This is the main half of the case of a pluggable optical module, 200,000 a year, with x from the host's stop face (nose negative) and z from the heat-sink face. The cage takes 18.35 x 8.5 mm, with the tip at x 4.2 and flaps catching at x -29.6 under 90 N; the nose ends at -68.2, and a 0.5 mm sheet slider runs 1.8 mm along both sides against 1.5 mm springs at y ±7.05. Inside sit a 16.4 x 1.0 mm card at z 5.25, with 1.8 mm edge notches at x -5.55 taking 60 N; chips needing a 3 x 9 mm heat seat at x -13.2, z 4.47; an MT ferrule faced at x -58.7, z 4.25, pushed in with 12 N; a port receptacle with ears 14.6 wide; and a lid with 0.7 mm sealing beads and two M1.6 screws at x -55.7, y ±5.8.

So many seats in one small body call for a casting. I choose zinc, die cast with a slide on each side and plated with copper and nickel, with a 0.8 mm floor and draft inside.

The latch pockets reach in to y 7.55. The inner wall steps in beside them, so about 0.8 mm of metal remains. The shoulder is square for 1.28 mm, then bevelled so that a lifted flap slides out.

The heat seat is a pedestal rising from the floor. Four ledges carry the card, and two keys 1.6 mm long fill its notches and take the 60 N.

The ferrule's seat ends in a wall without draft, so the 12 N meets a square face. The receptacle's ears drop into a slot wider than the 12.8 mm mouth, which holds them against a pull on the cable.

At the tail there is no width for screws beside the card, so two hooks with 45 degree undersides hold the lid. Their roots have a 0.8 mm radius.

CAD program (build123d, mm):

```python
"""Shell."""

from functools import cache
from math import radians, tan
from build123d import *

WIDTH, HEIGHT = 18.35, 8.5
HALF = WIDTH / 2
TIP_X, TAIL_X, SHOULDER_X, NOSE_X = 4.2, -4.5, -29.6, -68.2
STOP_W, STOP_DEPTH = 11, 1.4  # recess for the cage's stop
CARD_Z = 5.25
WALL, EDGE_R, CORNER_R, FLOOR_R, GAP = 0.8, 0.25, 0.4, 0.3, 0.1
DRAFT, INNER_DRAFT = 0.6, 1.5
SEAM_Z, NOSE_SEAM_Z, LIP_H = 5.6, 7.2, 2.2
CHIN_Z, HUMP_Z, HUMP_X = -1.8, -3, (-60.8, -58, -52)
HOOK_X, HOOK_REACH, HOOK_Z, HOOK_HALF, HOOK_R = -6.5, 1.3, 6.9, 8.4, 0.8
LIP_HOLE_X, LIP_HOLE_Y, LIP_HOLE_D = 1.8, 6.8, 1.2
SCREW_X = -55.7
SCREW_Y = 5.8
SCREW_D = 1.6
TAP_D = 1.25
THREAD_DEPTH = 4.5
DRILL_DEPTH = 5.2
LABEL_T = 0.1
SERIAL_X, SERIAL_Z, SERIAL_L, SERIAL_W = -18, 2.75, 16.8, 4.6
LEDGES, LEDGE_Y, LEDGE_W, LEDGE_L = (-12.5, -23.5), 7, 0.8, 2.5  # under the card
KEY_X = -5.55
KEY_L = 1.6
KEY_Y = 7.5
KEY_T = 1.2
KEY_R = 0.3
KEY_TOP = 6.5
CARD_ROOM = 0.35
SKIRT_X, SKIRT_Y, SKIRT_Z = -55, 7.6, 4.7  # the cover's ribs behind the slider's arms
SEAM_PATH = [(-48.95, 5.05), (-45.1, 5.05), (-43.85, 6.3), (-26.4, 6.3), (-24.8, 7.9), (-6.05, 7.9)]  # the lap's centre line
SEAM_R, LAP_T, LAP_PLAY, LAP_END, SHELF_Z, SHELF_W = 1.3, 0.6, 0.15, -8.6, 3.8, 1.2
SHEET, BEND_R, BRIDGE_R, STROKE = 0.5, 0.5, 0.6, 1.8
ARM_HALF, ARM_Z = HALF - GAP / 2, (1, 7.1)
RECESS_Y = ARM_HALF - SHEET - GAP
RAMP_X = -37
ARM_END = -30
POCKET_Y, SHOULDER_BEVEL = 7.55, (1, 0.35)  # the floor backs the bump as it lifts the cage's flap onto the bevel (long, deep)
BUMP_X, BUMP_Z = (-29.5, -28.2, -27.3), (2.8, 5.5)
LUG_ROOT = -46.3
LUG_Z = 5.1
LUG_REACH = 2.4
LUG_X = LUG_ROOT - BEND_R - SHEET
SPRING_X = -54.2
SPRING_Y = 7.05
SPRING_Z = 6.35
SPRING_D = 1.5
PORT_Z = 4.25
MOUTH_W = 12.8
MOUTH_H = 8.3
CATCH_X = -67
CATCH_TO_FERRULE = 8.3
FERRULE_X = CATCH_X + CATCH_TO_FERRULE
SOCKET_X = (-0.9, 0.3, 1.1)
SOCKET_EAR = 7.3
MT_W, MT_H, MT_L, FLANGE_W, FLANGE_H, FLANGE_L = 6.4, 2.5, 8, 7, 3, 2
BOOT_H = 1.2
PIN_D = 0.7
PIN_PITCH = 4.6
KEEPER_T = 0.3
FLANGE_X, KEEPER_BACK = FERRULE_X + MT_L - FLANGE_L, FERRULE_X + MT_L + KEEPER_T
GASKET_X = -57.4
GASKET_L = 1.5
GASKET_SEAT = 0.88
GASKET_ROOM = 0.6
DIE = (2.4, 3.6, 0.4)
PAD_X, PAD, PAD_SQUEEZE = -13.2, (3, 9, 0.5, 0.5), 0.12  # length, width, thickness, corner radius
PEDESTAL_Z = CARD_Z - DIE[2] - PAD[2] + PAD_SQUEEZE


def lean(height, angle=DRAFT):
    return abs(height) * tan(radians(angle))


def boss(x0, x1, half, foot, crest, y=0, r=CORNER_R):
    """A drafted block along z, with its sizes given at the crest. Subtracted, it is a pocket with that floor."""
    grow = lean(crest - foot, INNER_DRAFT)
    with BuildPart() as block:
        with BuildSketch(Plane(((x0 + x1) / 2, y, foot), (1, 0, 0), (0, 0, crest - foot))):
            RectangleRounded(x1 - x0 + 2 * grow, 2 * (half + grow), r + grow)
        extrude(amount=abs(crest - foot), taper=INNER_DRAFT)
    return block.part


def rounded(corners):
    """The face inside corners (u, v) or (u, v, radius)."""
    with BuildSketch() as face:
        with BuildLine():
            Polyline([c[:2] for c in corners], close=True)
        make_face()
        for u, v, radius in (c for c in corners if len(c) > 2):
            fillet(face.vertices().sort_by_distance((u, v))[0], radius)
    return face.sketch


def side_edges(part, choose):
    """The edges of both side faces whose middle is chosen."""
    return [e for e in part.edges() if abs(abs(e.center().Y) - HALF) < 1e-6 and choose(e.center())]


def along_seam(out, foot, crest):
    """A drafted block whose crest lies so far outside the lap's centre line. Subtracted, it is a pocket with that floor."""
    with BuildPart() as block:
        with BuildSketch(Plane((0, 0, crest), (1, 0, 0), (0, 0, crest - foot))):
            add(rounded([(x, s * y, SEAM_R) for s in (1, -1) for x, y in SEAM_PATH[::s]]))
            offset(amount=out)
        extrude(amount=-abs(crest - foot))
        draft(block.faces() - block.faces().filter_by(Plane.XY), Plane((0, 0, crest), z_dir=(0, 0, crest - foot)), INNER_DRAFT)
    return block.part


def shell_room():
    """The room in the shell, round the gasket's shelf, the card's ledges and the pad's pedestal"""
    with BuildPart() as room:
        add(along_seam(LAP_T / 2 + LAP_PLAY, HEIGHT, SHELF_Z))
        add(along_seam(LAP_T / 2 + LAP_PLAY - SHELF_W, SHELF_Z, WALL))
        add(boss(PAD_X - PAD[0] / 2, PAD_X + PAD[0] / 2, PAD[1] / 2, 0, PEDESTAL_Z), mode=Mode.SUBTRACT)
        for x in LEDGES:
            for s in (1, -1):
                add(boss(x, x + LEDGE_L, LEDGE_W / 2, 0, CARD_Z, s * LEDGE_Y, GAP), mode=Mode.SUBTRACT)
        fillet(room.edges().group_by(Axis.Z)[0], FLOOR_R)
    return room.part


@cache
def make_shell():
    hook_top, groove, (bevel_l, bevel) = HEIGHT - GAP, (SPRING_D + GAP) / 2, SHOULDER_BEVEL
    with BuildPart() as shell:
        with BuildSketch(Plane.XZ):  # behind the lugs the seam has play, and the gasket presses the cover against the hooks
            add(rounded([(NOSE_X, CHIN_Z), (HUMP_X[0], CHIN_Z), (HUMP_X[0], HUMP_Z), (HUMP_X[1], HUMP_Z, 6), (HUMP_X[2], 0, 4),
                         (TIP_X, 0, 0.4), (TIP_X, LIP_H), (TAIL_X, LIP_H), (TAIL_X - lean(hook_top - LIP_H), hook_top),
                         (HOOK_X - HOOK_REACH, hook_top), (HOOK_X - HOOK_REACH, HOOK_Z + HOOK_REACH), (HOOK_X, HOOK_Z), (HOOK_X, SEAM_Z - GAP, HOOK_R),
                         (SHOULDER_X - GAP, SEAM_Z - GAP), (SHOULDER_X - GAP, NOSE_SEAM_Z - GAP), (LUG_X + SHEET, NOSE_SEAM_Z - GAP),
                         (LUG_X + SHEET, NOSE_SEAM_Z), (NOSE_X + lean(NOSE_SEAM_Z - CHIN_Z), NOSE_SEAM_Z)]))
        extrude(amount=HALF, both=True)
        fillet(side_edges(shell, lambda c: c.Z < 0.3 and c.X > HUMP_X[0] + GAP or c.X > TIP_X - GAP), EDGE_R)
        # Side recesses, latch pockets with their shoulders, slots for the release bumps
        with BuildSketch(Plane.XY.offset(ARM_Z[0] - GAP)):
            add(rounded([(NOSE_X, HALF), (NOSE_X, RECESS_Y), (RAMP_X - STROKE, RECESS_Y), (ARM_END - 2 * STROKE, POCKET_Y), (SHOULDER_X, POCKET_Y),
                         (SHOULDER_X, HALF - bevel), (SHOULDER_X + bevel_l, HALF)]))
            mirror(about=Plane.XZ)
        extrude(amount=HEIGHT, mode=Mode.SUBTRACT)
        with Locations([(SHOULDER_X, s * HALF, BUMP_Z[0] - GAP) for s in (1, -1)]):
            Box(BUMP_X[2] - SHOULDER_X + 2 * GAP, 2 * (HALF - POCKET_Y), HEIGHT, align=(Align.MIN, Align.CENTER, Align.MIN), mode=Mode.SUBTRACT)
        with BuildSketch(Plane.YZ.offset(HUMP_X[0])):  # the slider's bridge wraps the chin
            Rectangle(2 * WIDTH, 2 * WIDTH)
            add(rounded([(-RECESS_Y, CHIN_Z, BRIDGE_R), (RECESS_Y, CHIN_Z, BRIDGE_R), (RECESS_Y, HEIGHT), (-RECESS_Y, HEIGHT)]), mode=Mode.SUBTRACT)
        extrude(amount=NOSE_X - HUMP_X[0], mode=Mode.SUBTRACT)
        add(shell_room(), mode=Mode.SUBTRACT)
        add(boss(LAP_END, 0, HOOK_HALF, HEIGHT, CARD_Z - CARD_ROOM), mode=Mode.SUBTRACT)
        for s in (1, -1):
            # Key for the card's notch, which also backs the hook, and rebate for the cover's skirt
            add(boss(KEY_X - KEY_L / 2, KEY_X + KEY_L / 2, KEY_T / 2, SHELF_Z, KEY_TOP, s * (KEY_Y + KEY_T / 2), KEY_R))
            add(boss(NOSE_X - 1, SKIRT_X + GAP, HALF - SKIRT_Y + GAP, HEIGHT, SKIRT_Z - GAP, s * HALF), mode=Mode.SUBTRACT)
            # Spring groove, and the lug's slot, relieved so that its front end stops the lug at the root
            add(boss(SPRING_X, LUG_X, groove, HEIGHT, SPRING_Z - groove, s * SPRING_Y, GAP), mode=Mode.SUBTRACT)
            add(boss(LUG_X - STROKE - CORNER_R, LUG_ROOT + GAP, groove, HEIGHT, LUG_Z - 2 * GAP, s * SPRING_Y, GAP), mode=Mode.SUBTRACT)
            add(boss(LUG_X - STROKE, LUG_ROOT + GAP, LUG_REACH + 3 * GAP, HEIGHT, LUG_Z - 2 * GAP, s * HALF, GAP), mode=Mode.SUBTRACT)
        # Port mouth, then seats for the receptacle's ears, gasket, ferrule and boot
        for x0, x1, half, depth in (
                (NOSE_X - 1, FERRULE_X, MOUTH_W / 2, MOUTH_H / 2),
                (FERRULE_X + SOCKET_X[0], FERRULE_X + SOCKET_X[2] + GAP, SOCKET_EAR + GAP, MOUTH_H / 2),
                (FERRULE_X, GASKET_X + GASKET_L + GASKET_ROOM, MT_W / 2 + GASKET_SEAT, MT_H / 2 + GASKET_SEAT),
                (GASKET_X, FLANGE_X + 1, MT_W / 2 + GAP, MT_H / 2 + GAP),
                (FLANGE_X, KEEPER_BACK + 3, (PIN_PITCH + PIN_D) / 2 + 2 * GAP, BOOT_H / 2 + 2 * GAP)):
            add(boss(x0, x1, half, HEIGHT, PORT_Z - depth, r=GAP), mode=Mode.SUBTRACT)
        # Seat for flange and keeper: its back takes the plug's spring, and has no draft
        seat = boss(FLANGE_X - GAP, KEEPER_BACK + 1, FLANGE_W / 2 + GAP, HEIGHT, PORT_Z - FLANGE_H / 2 - GAP, r=GAP)
        add(seat.split(Plane.YZ.offset(KEEPER_BACK), Keep.BOTTOM), mode=Mode.SUBTRACT)
        add(boss(0, TIP_X + 1, STOP_W / 2, -1, STOP_DEPTH), mode=Mode.SUBTRACT)
        with Locations([(LIP_HOLE_X, s * LIP_HOLE_Y, LIP_H) for s in (1, -1)]):
            Hole(LIP_HOLE_D / 2, LIP_H)
        with Locations([(SCREW_X, s * SCREW_Y, NOSE_SEAM_Z) for s in (1, -1)]):
            Hole(SCREW_D / 2, THREAD_DEPTH)
            Hole(TAP_D / 2, DRILL_DEPTH)
        with BuildSketch(Plane.XZ.offset(HALF)):  # the serial label lies flush
            with Locations((SERIAL_X, SERIAL_Z)):
                RectangleRounded(SERIAL_L + 2 * GAP, SERIAL_W + 2 * GAP, 0.7)
        extrude(amount=-LABEL_T, mode=Mode.SUBTRACT)
    return shell.part


result = make_shell()
```
